- Task: carry the turn of a robot's arm-twist drive to the beam that holds the elbow.
- Datum: the drive's axis and the face of its output.
- Output: 35 mm across, with a 16 mm centring bore 2 deep. Six M3 threads, 6 deep, lie on a 27 mm circle, the first toward the beam. Two 3 mm pin holes lie on the same circle, square to that direction.
- Round the output stands a fixed ring with a 41 mm hole. It ends 6 mm in front of the output's face.
- Beam: its end face is 16.5 mm from the output's face, 48 mm wide, from 17 to 33 mm off the axis. Three M5 threads 17 mm apart and two 3 mm pins 17 mm apart, 4 mm proud, lie 25 mm off the axis. One pin is round; the other's head is relieved toward it, so that the holes' spacing may differ a little.
- The output's screws go in last, from the beam's side.
- Peak loads: 27 N m of twist, and up to 40 N m in bending.
- Quantity: 20 a year.

The output sits inside a fixed ring, and its screws are reached only from the beam's side. That calls for a cup: 39 mm outside, 7.5 mm long, with a 34 mm bore open toward the beam. It clears the ring by 1 mm all round. The bore's edge is level with the beam's near face, so a long key passes beside the beam.

The cup's floor is 6 mm thick, with a 15.9 mm pilot, six M3 holes and two pressed pins, one round and one relieved like the beam's. The pins alone could carry the twist, at 27 / 0.027 = 1,000 N each.

Cup and 9 mm end plate are one piece, because a joint between them would need screws where the key passes. The plate's M5 heads are sunk 5 mm and clear the ring by 1.5 mm. Its two pins take 27 / 0.017 = 1,590 N each.

The material is aluminium 6061-T6, milled from both sides.

The model, in build123d:

```python
"""Twist hub. x is the drive's axis and runs from the output toward the elbow; the output's face lies at x = -144, and the beam on the -z side."""

import math
from collections import namedtuple
from build123d import *

M3_CLEAR = 3.4
M4_CLEAR = 4.5
M5_CLEAR = 5.5
M3_HEAD, M4_HEAD, M5_HEAD = 6.2, 7.8, 9.5  # counterbores
DOWEL_TIGHT = 2.98
DOWEL_SLIP = 3.02
DOWEL_DEEP = 5
SCREW_WAYS = {3: (M3_CLEAR, M3_HEAD), 4: (M4_CLEAR, M4_HEAD)}
LEAD_IN = 0.4
Drive = namedtuple("Drive", "name r long brake output_r screw output front rear deep cup rated peak speed")
SMALL = Drive("Wrist drive", 28, 45, 0, 17.5, 3, (13.5, 6, 0), (25, 6, 30), (19, 4, 45), (6, 6.5, 6), 34, 3, 7, 720)
MEDIUM = SMALL._replace(name="Elbow drive", r=28.5, long=52, brake=15, rated=9, peak=27, speed=210)
OUTPUT_OUT, PILOT_D, PILOT_LONG, HUB_SEAT = 1, 16, 1.5, 6
MILLED_PILOT = PILOT_D - 0.1
UPPER_ARM = 275
TWIST_AT = 130
RING = 7
REGISTER = 2
HUB_HIGH = 7.5
CUP_WALL = 2.5
END_PLATE = RING + REGISTER
END_SEAT = 4
END_EDGE = 7
WALL = 3
TWIST_FACE = TWIST_AT + OUTPUT_OUT - UPPER_ARM
Beam = namedtuple("Beam", "drive radius half top deep end rib")
ELBOW_BEAM = Beam(MEDIUM, MEDIUM.r + WALL, 24, -MEDIUM.cup / 2, (MEDIUM.long - MEDIUM.cup) / 2 + RING, TWIST_FACE + HUB_HIGH + END_PLATE, -75)
X = Vector(1, 0, 0)
Z = Vector(0, 0, 1)
CUT = Mode.SUBTRACT
STANDING = (Align.CENTER, Align.CENTER, Align.MIN)


def aim(at, way):
    """The place at a point whose z points along way."""
    return Plane(origin=at, z_dir=way).location


def ring(radius, count, first):
    return [(radius * math.cos(a), radius * math.sin(a)) for a in (math.radians(first + 360 * k / count) for k in range(count))]


def boss(points, way, d, length, mode=Mode.ADD, at=Location()):
    with Locations(*[at * aim(p, way) for p in points]):
        Cylinder(d / 2, length, align=STANDING, mode=mode)


def spigot(points, way, d, length, at=Location()):
    """A boss with a lead-in at its end."""
    boss(points, way, d, length - LEAD_IN, at=at)
    with Locations(*[at * aim(Vector(p) + way * (length - LEAD_IN), way) for p in points]):
        Cone(d / 2, d / 2 - LEAD_IN, LEAD_IN, align=STANDING)


def bore(points, way, d, depth, mouth=0.0, at=Location()):
    """Holes from the points along way; mouth is the diameter of a lead-in or countersink."""
    boss(points, way, d, depth, CUT, at)
    if mouth:
        with Locations(*[at * aim(p, way) for p in points]):
            Cone(mouth / 2, d / 2, (mouth - d) / 2, align=STANDING, mode=CUT)


def screw_way(seats, way, d, head, depth, back, at=Location()):
    """Clearance holes from the heads' seats along way, and their counterbores behind."""
    bore(seats, way, d, depth, at=at)
    bore(seats, -way, head, back, at=at)


def dowel_holes(points, way, d=DOWEL_TIGHT, depth=DOWEL_DEEP, at=Location()):
    bore(points, way, d, depth, round(d) + 2 * LEAD_IN, at)


def lobe(radius, reach, half, corner=2):
    """A disc that runs out, on its tangents, to a square end at x = reach."""
    a = math.atan2(half, abs(reach)) + math.acos(radius / math.hypot(reach, half))
    way = math.copysign(1, reach)
    x, y = way * radius * math.cos(a), radius * math.sin(a)
    with BuildSketch() as sketch:
        with BuildLine():
            Polyline((x, -y), (reach, -half), (reach, half), (x, y))
            ThreePointArc((x, y), (-way * radius, 0), (x, -y))
        make_face()
        if corner:
            fillet([v for v in sketch.vertices() if abs(v.X - reach) < 1e-6], corner)
    return sketch.sketch


def output_dowels(drive):
    return ring(drive.output[0], 2, 90)


ALONG = Rot(0, 90, 0)  # a drive whose output looks along the link


def back_of(beam):
    return beam.top - beam.deep


def end_screws(beam):
    return [(beam.end, k * (beam.half - END_EDGE), beam.top - beam.deep / 2) for k in (-1, 0, 1)]


def end_dowels(beam):
    return [(x, y / 2, z) for x, y, z in end_screws(beam)[::2]]


def outward(beam):
    return math.copysign(1, beam.end) * X


def cup(drive, at, high=HUB_HIGH):
    """A hub on a drive's output, about its face: centred by a pilot, driven by two pins, screwed down inside."""
    if high:
        spigot([(0, 0, high)], -Z, drive.cup + 2 * CUP_WALL, high, at)
    spigot([(0, 0, 0)], -Z, MILLED_PILOT, PILOT_LONG, at)
    bore([(0, 0, HUB_SEAT)], Z, drive.cup, drive.long, at=at)
    bore(ring(*drive.output), Z, SCREW_WAYS[drive.screw][0], HUB_SEAT, at=at)
    dowel_holes(output_dowels(drive), Z, depth=HUB_SEAT, at=at)


def end_plate(beam, radius):
    """Screwed and dowelled to a beam's end."""
    out = outward(beam)
    with BuildPart() as part:
        with BuildSketch(Plane.YZ.offset(beam.end)):
            add(lobe(radius, back_of(beam), beam.half), rotation=90)
        extrude(amount=END_PLATE, dir=out)
        chamfer(part.faces().filter_by(Axis.X).edges(), LEAD_IN)
        screw_way([Vector(p) + END_SEAT * out for p in end_screws(beam)], -out, M5_CLEAR, M5_HEAD, END_SEAT, END_PLATE)
        dowel_holes(end_dowels(beam), out, DOWEL_SLIP, END_PLATE)
    return part.part


beam = ELBOW_BEAM
face = TWIST_FACE

with BuildPart() as part:
    add(end_plate(beam, beam.half))
    cup(beam.drive, Pos(face, 0, 0) * ALONG, beam.end - END_PLATE - face)

result = part.part
```
